- A tube that carries one foil coil round a reactor's leg and insulates it from the iron.
- Datum: leg axis, x across, y front to rear.
- Inside it: a leg 50 x 80 mm (x, y), with a plate 46 mm wide and 2.66 mm thick on its front and rear.
- A pair of wedges, 4.4 mm together, is driven between the front plate and the tube, pressing it on the rear plate.
- Outside it: bars that hold the foil off, at both sides and the rear, and a terminal pad at the front. All are bonded on.
- The foil is 140 mm high; the yokes above and below are 168.75 mm apart. The coil must rest on its own end blocks, not on this tube.
- 400 V mains, tested at 2.5 kV to earth; creepage 6.3 mm. Class F heat.
- 1,800 a year.

The tube must insulate, stand class F heat and keep its shape while foil is pulled tight over it. Glass cloth wound on a mandrel and cured with epoxy does this with an even 2 mm wall and no joint.

The bore is 51 x 89.7. Across, it leaves 0.5 mm on each side of the leg. Front to rear it is the leg, two plates and the wedges: 80 + 5.3 + 4.4.

Bore corners have a 2.5 mm radius, so that the cloth wraps round without a crease. That leaves exactly 46 mm of flat, the width of the plate it is pressed against.

Height is 164 mm. This is 4.75 mm less than the space between the yokes, so the tube never carries the coil's clamping. It still stands 12 mm past the foil at each end, nearly twice the creepage needed.

The model, in build123d:

```python
"""Former. The origin is the tube's own middle, 2.2 mm in front of the leg axis."""

from build123d import *

LEG_W = 50
STACK = 80
TIE_T = 2.66
TIE_Y = STACK / 2 + TIE_T   # outer face of a tie plate
WEDGE_L = 150
WEDGE_TIP = 1
WEDGE_TAPER = 0.02
WEDGE_RISE = 30             # one wedge stands on the foot; the other is driven tight with this much travel to spare
WEDGE_BUTT = WEDGE_TIP + WEDGE_L * WEDGE_TAPER
WEDGE_ROOM = WEDGE_TIP + WEDGE_BUTT - WEDGE_RISE * WEDGE_TAPER
FORMER_W, FORMER_D, FORMER_R = LEG_W + 1, 2 * TIE_Y + WEDGE_ROOM, 2.5   # its bore
FORMER_T = 2
FORMER_H = 164              # clear of both yokes, so that the coil bears on its end blocks

with BuildPart() as former:
    with BuildSketch():
        RectangleRounded(FORMER_W + 2 * FORMER_T, FORMER_D + 2 * FORMER_T, FORMER_R + FORMER_T)
        RectangleRounded(FORMER_W, FORMER_D, FORMER_R, mode=Mode.SUBTRACT)
    extrude(amount=FORMER_H / 2, both=True)

result = former.part
```
